Job: the frame of a sewer crawler's port track. Datum: inner face, at the height of the track's axles; x aft, y up, z outboard, in mm.

- It seats on three lands 16 wide, 3 high, at x = −50, 0, 50. Pins 8 in diameter stand 6 above the outer two at y = −8. A 3/8-16 screw at x = 0, y = −8 clamps it and must not fall out when undone; its neck is 7.5, and its head seats at z = 17.5.
- Idler: axis at x = −91, y = 0, adjustable 9 forward and 3 aft. Its spindle is 12, with a 16 head 2.3 thick on the inner side. Sprocket teeth begin at z = 7.9. Chain pull on it: up to 900 N, in a stall.
- Chain: centred at z = 10, pins at y = ±22.9, tallest link plates 9 high. It slides on rails 155 × 11 × 2.5, with M3 screws at x = −36.5, 23.5 and 77.5.
- Outer plate: lies at z = 17.5, M5 screws at x = −20 and 79.
- Ahead of x = −110 a neighbour stands 3.5 proud.

Wet and gritty; 300 a year.

The chain fixes the height. From the pins at 22.9 mm I take off half a link plate, the 2.5 mm rail and 0.2 mm of play, and get edges at ±15.7. The plate is milled from 303 stainless bar, 17.5 mm thick, so that its edges carry the rails and their threads.

Ahead of the rails it thins to a 5.7 mm fork, clear of the idler's teeth. The slot is 12.2 mm wide, with a 16.4 mm recess that keeps the spindle's head below the inner face. The slot's closed end gives a tension screw something to push on. The chain pulls 6.85 mm outside the fork's middle: 900 × 6.85 over a section 15 mm wide and 5.7 mm thick is 76 MPa.

Grooves 16.4 mm wide take the lands, and the face between them is relieved 0.3 mm, so only the lands bear. The screw's hole is threaded for its last 4.5 mm only. Once the screw's thread has passed through, its neck turns freely and it stays captive.

The model, in CadQuery:

```python
"""Guide plate."""

import cadquery as cq

PITCHES = {3: 0.5, 4: 0.7, 5: 0.8, 6: 1, 8: 1.25}
UNC_D = 9.525
LAND_Y = 136
LAND_PITCH = 50
LAND_W = 16
LAND_H = 3
LANDS = (-LAND_PITCH, 0, LAND_PITCH)
GROOVE_W = LAND_W + 0.4
FACE_GAP = 0.3
PIN_HOLE = 8.2
PIN_DEEP = 7
SCREW_SEAT = 17.5
KEEPER, KEEPER_BORE = 4.5, 10  # the short thread that keeps the screw captive
ADAPTER_L = 172
SCREW_DROP = 8
CHAIN_U = 10
GUIDE_Y, GUIDE_H, GUIDE_T = (74, 229), 31.4, SCREW_SEAT
FORK_T, FORK_TIP, FORK_TAPER, FORK_ROOT, FORK_SLOT, FORK_R = 6, (30, 19), 43, 58, 12.2, 3.2
RECESS_W, RECESS_DEEP = 16.4, 2.5
RAIL_SCREWS = (-52, 8, 62)
RAIL_Y = sum(GUIDE_Y) / 2
OUTER_SCREWS = (116, 215)
PLATE_THREAD = 9.5
RAIL_THREAD = 6.5


def tapped(points, d, depth, way):
    """A blind thread with its tap drill running on."""
    pitch = PITCHES[d]
    thread = points.circle(d / 2).extrude(way * depth)
    drill = points.circle(round(d - pitch, 1) / 2).extrude(way * (depth + 2 * pitch))
    return thread.union(drill)


def block(x, y, z):
    size = [abs(span[1] - span[0]) for span in (x, y, z)]
    return cq.Workplane("XY").box(*size).translate(tuple(sum(span) / 2 for span in (x, y, z)))


def inner_face(plate, y, top):
    """Grooves, pin holes and the captive screw's thread, at height y."""
    plate = plate.cut(block((-ADAPTER_L, ADAPTER_L), (-top, top), (0, FACE_GAP)))
    for x in LANDS:
        plate = plate.cut(block((x - GROOVE_W / 2, x + GROOVE_W / 2), (-top, top), (0, LAND_H)))
    land = cq.Workplane("XY", origin=(0, y, LAND_H))
    pins = land.pushPoints([(x, 0) for x in LANDS[::2]]).circle(PIN_HOLE / 2).extrude(PIN_DEEP)
    bore = land.circle(KEEPER_BORE / 2).extrude(SCREW_SEAT - KEEPER - LAND_H)
    screw = land.circle(UNC_D / 2).extrude(SCREW_SEAT - LAND_H)
    return plate.cut(pins).cut(bore).cut(screw)


def x(y):
    return y - LAND_Y


half, (tip_y, tip_h) = GUIDE_H / 2, FORK_TIP
plate = (
    cq.Workplane("XY")
    .polyline([
        (x(tip_y), -tip_h / 2),
        (x(FORK_TAPER), -half),
        (x(GUIDE_Y[1]), -half),
        (x(GUIDE_Y[1]), half),
        (x(FORK_TAPER), half),
        (x(tip_y), tip_h / 2),
    ])
    .close()
    .extrude(GUIDE_T)
    .cut(block((x(tip_y), x(GUIDE_Y[0])), (-half, half), (FORK_T, GUIDE_T)))
)
for width, deep in ((FORK_SLOT, FORK_T), (RECESS_W, RECESS_DEEP)):
    plate = plate.cut(
        cq.Workplane("XY", origin=(x(FORK_ROOT / 2), 0, 0))
        .rect(FORK_ROOT, width)
        .extrude(deep)
        .edges("|Z")
        .fillet(FORK_R)
    )
plate = inner_face(plate, -SCREW_DROP, half)

outer = cq.Workplane("XY", origin=(0, 0, GUIDE_T)).pushPoints([(x(y), 0) for y in OUTER_SCREWS])
plate = plate.cut(tapped(outer, 5, PLATE_THREAD, -1))
for up in (1, -1):
    rail = cq.Workplane("XZ", origin=(0, up * half, 0)).pushPoints(
        [(x(RAIL_Y + y), CHAIN_U) for y in RAIL_SCREWS]
    )
    plate = plate.cut(tapped(rail, 3, RAIL_THREAD, up))

result = plate
```
